The tank lid on our cleaning robot opens by 105 degrees and needs a positive stop there, so that a push doesn't tear its hinges. The stay links a boss on the lid to a boss on the body.

With the hinge axis as datum, x rearward and z up, the shut lid has its boss at (95, −41.5). The body's boss is at (95, −62.5). Both are 8 mm in diameter with 2.6 mm between their shoulders, and 12 mm washers hold the stay on. With the lid shut, the stay must hang in a narrow gap beside the tank, and may reach down to z = −240.

Pushing the open lid's edge with 30 N pulls the stay with 98 N. It gets splashed with dirty water. One per robot, 200 a year.

The distance between the bosses grows from 21 mm with the lid shut to 183 mm at 105 degrees. A plain link can't do that, so the stay is a flat strip with a hole for the lid's boss and a long slot for the body's. The slot's lower end is the stop.

It is laser cut from 2 mm stainless 304, tumbled smooth and passivated, as it lives in splashes. Two millimetres leaves 0.6 mm of play between the shoulders. Hole and slot are 8.4 mm wide on the 8 mm bosses.

The strip is 16 mm wide, which leaves 3.8 mm each side of the slot: 98 N / (2 × 3.8 × 2) = 6 MPa. The thinnest metal that the pull bends is the 3.8 mm above the lid's boss, with roughly 30 MPa. At 200 mm overall it hangs to z = −234, inside the gap.

CAD program (FreeCAD, mm):

```python
"""Lid stay. Its origin is the centre of the hole for the lid's boss, not the hinge axis; x points rearward and z up, with the lid shut.
HINGE_AT, LID_STAY_AT and LID_STAY_PIN_Z are places on the robot, measured from its nose and the floor.
Hangs beside the tank. The end of its slot stops the open lid, 58 from the hinge: a push of 30 N on the lid's edge pulls it with 98 N."""

import FreeCAD as App
import Part
from FreeCAD import Vector

Y, Z = Vector(0, 1, 0), Vector(0, 0, 1)
FAR = 800
HINGE_AT = (293, 668.5)
LID_OPEN = 105
LID_STAY_AT, LID_STAY_PIN_Z, LID_STAY_W, LID_STAY_T, LID_STAY_BOSS = (388, -204, 627), 606, 16, 2, (8, 2.6)


def oblong(u0, u1, v0, v1, start, end):
    """A bar with full round ends, u0 to u1 in x and v0 to v1 in z, from start to end along y."""
    r, middle = (u1 - u0) / 2, (u0 + u1) / 2
    a, b = Vector(u0, start, v0 + r), Vector(u0, start, v1 - r)
    c, d = Vector(u1, start, v1 - r), Vector(u1, start, v0 + r)
    wire = Part.Wire([
        Part.LineSegment(a, b).toShape(),
        Part.Arc(b, Vector(middle, start, v1), c).toShape(),
        Part.LineSegment(c, d).toShape(),
        Part.Arc(d, Vector(middle, start, v0), a).toShape(),
    ])
    return Part.Face(wire).extrude(Y * (end - start))


def stay_reach(degrees):
    """From the stay's pivot on the lid to the pin in its slot, with the lid open so far."""
    x, _, z = LID_STAY_AT
    hinge = Vector(*HINGE_AT, 0)
    pivot = hinge + App.Rotation(Z, degrees).multVec(Vector(x, z, 0) - hinge)
    return (pivot - Vector(x, LID_STAY_PIN_Z, 0)).Length


wide, half = LID_STAY_BOSS[0] + 0.4, LID_STAY_W / 2
end = stay_reach(LID_OPEN) + LID_STAY_BOSS[0] / 2
stay = oblong(-half, half, -end - 5, half, -LID_STAY_T / 2, LID_STAY_T / 2)
stay = stay.cut(Part.makeCylinder(wide / 2, 2 * FAR, Vector(0, -FAR, 0), Y))
stay = stay.cut(oblong(-wide / 2, wide / 2, -end, wide - stay_reach(0), -FAR, FAR))

result = stay
Part.show(result)
```
